On the cold side of a freezer door, a frame joins the outer shell to the inner panel and holds the magnetic seal. This part is one upright side of it.

Sizes run inward from the frame's outer edge, and toward the cold room from the door's rear face.

- The frame is 1674 x 670 mm outside; at each corner this part meets a crosspiece of the same section.
- Outer edge: butts flush against the door's shell.
- Seal: its centre is 14 mm in. Its barbed root is 6 mm wide, reaches 5.5 mm deep and has a 4 mm neck 2 mm long.
- Pull on the seal: 70 N at the handle gives 70 x 654 / 321 = 143 N over 4.6 m, on average 31 N/m.
- Inner panel: 0.5 mm steel, edge 87 mm in, cold face at 20 mm.
- Cabinet opening: begins 68 mm in.
- Foam bonds behind. It must not conduct cold to the shell.
- -30 °C inside, 25 °C outside; ethanol wipes.
- 6,000 a year.

The frame bridges cold panel and warm shell, so it has to be plastic. Its section is the same all along, which makes it an extrusion: PVC with 2 mm walls, sawn to 1674 mm with 45° ends to meet the crosspieces.

From the outer edge inward it has three jobs:

- **Seal groove**, centred at 14 mm. The mouth is 4 mm wide and 2 mm deep; below it the groove widens to 7 mm for another 4 mm. The shoulders hold the 6 mm barb against the seal's pull.
- **Step**, from 73 to 79 mm. It rises 22 mm toward the cold room and makes room for that much more foam. It clears the opening's edge by 5 mm at the root and 11 mm at the top. 
- **Flange**, to 97 mm. It overlaps the panel's edge by 10 mm on the cold side, so foam pressure pushes the panel against it and the raw edge is covered.

The model, in FreeCAD:

```python
"""Long door frame."""

import FreeCAD as App
import Part
from FreeCAD import Vector

FRAME_H = 1674
SEAL_LINE = 14
PLUG_FOOT = 73
PLUG_H = 22
PANEL_EDGE = 87
GROOVE = [(3.5, -6), (3.5, -2), (2, -2), (2, 0)]
DOOR_FRAME = [(0, -2), (SEAL_LINE - 5.5, -2), (SEAL_LINE - 5.5, -8), (SEAL_LINE + 5.5, -8), (SEAL_LINE + 5.5, -2), (PLUG_FOOT + 1.5, -2), (PLUG_FOOT + 7.5, PLUG_H - 2),
              (PANEL_EDGE + 10, PLUG_H - 2), (PANEL_EDGE + 10, PLUG_H), (PLUG_FOOT + 6, PLUG_H), (PLUG_FOOT, 0),
              *[(SEAL_LINE + u, v) for u, v in GROOVE[::-1]], *[(SEAL_LINE - u, v) for u, v in GROOVE], (0, 0)]
section = DOOR_FRAME
length = FRAME_H

points = [Vector(x, y, -length) for x, y in section]
profile = Part.Face(Part.makePolygon(points + points[:1]))
bar = profile.extrude(Vector(0, 0, 2 * length))

# 45 degree mitres at both ends, longest at x = 0
margin = 10
corners = [
    Vector(-margin, -8 - margin, -length / 2 - margin),
    Vector(length / 2, -8 - margin, 0),
    Vector(-margin, -8 - margin, length / 2 + margin),
]
mitre = Part.Face(Part.makePolygon(corners + corners[:1]))
mitre = mitre.extrude(Vector(0, PLUG_H + 8 + 2 * margin, 0))

result = bar.common(mitre)
Part.show(result)
```
